The clamp of a toy grapple turns on two ABS pegs, one on each leg, in the ears of the fork. The legs are limp and would spring out of the ears. Design the piece that locks each peg in; it goes in last, from outside.

Distances are from the vehicle's middle plane, in mm. The peg is 4.2 round, ends at 48.3 and has a hole of 1.97, 5.5 deep. The ear has a 4.4 bore, and outside it a sink 6.0 wide from 48.3 to the ear's face at 49.2. Nothing may stand out of that face.

An O-ring between leg and ear pushes them apart with about 10 N, and the lock must keep it squeezed. It must also bear 30 N along the axis when a child pulls the leg inward. 200,000 a year; it shows, so it should be dark.

A headed pin does it: the head spans peg and ear, and a knurled shank bites into the peg. A plastic pin of 2 mm would be weak and hard to fix, so I choose steel, cold headed and blackened.

The head is 5.6 mm wide and 0.8 high. It seats on the peg's end, overlaps the ear's bore by 0.6 mm all round, and lies 0.1 below the face. The O-ring's 10 N adds to the child's 30 N, so the ear bears 40 / 9.4 = 4.3 MPa.

The shank is 2 mm thick and 5 long, knurled against the 1.97 hole, with half a millimetre left at the bottom. Spread over its surface, 40 N is 1.3 MPa; the real grip is to be tested.

Such a head needs about 6 mm of 2 mm wire, or three diameters, which would buckle in one blow. So the blank is 2.6 mm wire, and the die reduces the shank.

The part in build123d (millimetres):

```python
"""Clamp pin. Headed, and knurled along the shank, which points to -z; the knurl is not drawn.

z = 0 is the head's underside, 48.3 from the vehicle's middle plane.
"""

import math
from build123d import *

CLAMP_PIN_D = 2
CLAMP_PIN_HEAD = (5.6, 0.8)
CLAMP_PIN_L = 5
PIN_D = 3
PIN_HEAD = (4.6, 0.8)
LONG_PIN = 10


def outline(corners, inset=0):
    """The face within the corners, moved inward by inset."""
    points = [Vector(*corner[:2]) for corner in corners]
    hand = math.copysign(1, sum(a.cross(b).Z for a, b in zip(points, points[1:] + points[:1])))
    pieces = []
    for k, point in enumerate(points):
        come, go = (point - points[k - 1]).normalized(), (points[(k + 1) % len(points)] - point).normalized()
        bend = math.atan2(come.cross(go).Z, come.dot(go))
        point += Vector(-come.Y - go.Y, come.X + go.X) * (hand * inset / (1 + come.dot(go)))
        radius = corners[k][2] if len(corners[k]) > 2 else 0
        radius = radius and max(radius - inset * math.copysign(1, hand * bend), 0.6 if inset > 0.5 else 0.2)
        reach = radius * math.tan(abs(bend) / 2)
        crown = point + (go - come).normalized() * radius * (1 / math.cos(bend / 2) - 1) if radius else None
        pieces.append((point - come * reach, crown, point + go * reach))
    return joined(pieces if hand > 0 else [piece[::-1] for piece in pieces[::-1]])


def joined(pieces):
    """The face within arcs (start, crown, end) and sharp corners, joined by straight lines."""
    edges = []
    for (start, crown, end), following in zip(pieces, pieces[1:] + pieces[:1]):
        if crown is not None:
            edges.append(Edge.make_three_point_arc(start, crown, end))
        if (following[0] - end).length > 1e-6:
            edges.append(Edge.make_line(end, following[0]))
    return Face(Wire(edges))


def turned(corners):
    """A section in (radius, z), revolved about z."""
    return revolve(Plane.XZ * outline(corners), Axis.Z, mode=Mode.PRIVATE).solid()


def pad(*solids):
    add(list(solids))


def pin_section(d=PIN_D, head_sizes=PIN_HEAD, length=LONG_PIN):
    head, high = head_sizes
    return [(0, -length), (d / 2 - 0.3, -length), (d / 2, 0.4 - length), (d / 2, 0), (head / 2, 0), (head / 2, high - 0.3), (head / 2 - 0.3, high), (0, high)]


with BuildPart() as pin:
    pad(turned(pin_section(CLAMP_PIN_D, CLAMP_PIN_HEAD, CLAMP_PIN_L)))

result = pin.part
```
